- Needed: 200 a year, to hold the end of a heated gas line upright on an instrument's shelf.
- The line is 32 mm across in soft silicone foam. Its bare heated tail, 12 mm across and at 200 °C, goes on down through the shelf.
- The line is pushed in by hand and must stay put when it is moved about. It weighs 0.45 kg.
- The shelf is 4 mm thick. It has a 14 mm hole on the line's axis and 4.5 mm holes 12.5 to either side, reached from below, for M4 x 12 screws.
- An air cylinder stands beside it, 26 mm from the axis and 75 high with its screws. Above that height the line must be free to turn any way.
- Little heat should pass from the tail into the shelf.

The foam itself can do the gripping, if the socket is not slippery. The socket is 29 mm wide and 25 deep, so it squeezes the 32 mm sleeve by 1.5 all round. A mouth that tapers from 32 leads it in.

Below the socket a 14 mm bore passes the hot tail with 1 mm of air on each side. The collar is made of PEEK, which stands 250 °C if the tail does touch, and conducts little heat to the shelf.

PTFE would do both as well, but it is too slippery to hold the line. The foam's 10 mm wall is squeezed by 15 %, and soft silicone foam then presses with roughly 20 kPa. Over 22 mm of the socket, or 2000 mm², that is 40 N. With PTFE's friction of 0.1 to 0.2 that would hold 4 to 8 N, and the line alone weighs 4.4 N. A light tug could draw it out and bare the hot tail. PEEK costs more, but with a friction of about 0.5 it holds 20 N, and the line can still be pushed in by hand. The foam's firmness is an estimate, so the first one should be pulled to 20 N.

The collar is 83 high, so the line leaves it 8 mm above the cylinder's screws. At 36 mm across it stays 8 mm from the cylinder and keeps a 3.5 mm wall round the socket.

All faces are round about one axis, so it is turned from bar. Two M4 threads, 11 deep, are then cut in the foot in a jig. The screws fill 8 of that, twice their diameter, which makes up for the plastic's softness.

The model, in CadQuery:

```python
"""Line collar, of PEEK, as PTFE would let the line slip. Its socket squeezes the line's foam sleeve."""

import cadquery as cq

SIDES = (-1, 1)
PITCH = {3: 0.5, 4: 0.7, 5: 0.8, 6: 1, 8: 1, 10: 1, 12: 1, 28: 1.5, 40: 1}  # fine threads from M8 up
COLLAR_D, COLLAR_H, COLLAR_SOCKET, COLLAR_GRIP = 36, 83, 25, 29
COLLAR_SCREWS = [(12.5 * s, 0) for s in SIDES]
LINE_D = 32


def bores(points, d, depth):
    return cq.Workplane("XY").pushPoints(points).circle(d / 2).extrude(depth)


def tapped(points, d, depth):
    """Blind threads, with three pitches of core hole below."""
    return bores(points, d, depth).union(bores(points, d - PITCH[d], depth + 3 * PITCH[d]))


def turned(*profile):
    """A body of revolution about z, from (diameter, z) points."""
    return cq.Workplane("XZ").polyline([(d / 2, z) for d, z in profile]).close().revolve(360, (0, 0), (0, 1))


collar = turned((14, 0), (COLLAR_D, 0), (COLLAR_D, COLLAR_H - 0.5), (COLLAR_D - 1, COLLAR_H), (LINE_D, COLLAR_H), (COLLAR_GRIP, COLLAR_H - 3), (COLLAR_GRIP, COLLAR_H - COLLAR_SOCKET),
                (14, COLLAR_H - COLLAR_SOCKET))
collar = collar.cut(tapped(COLLAR_SCREWS, 4, 11))

result = collar
```
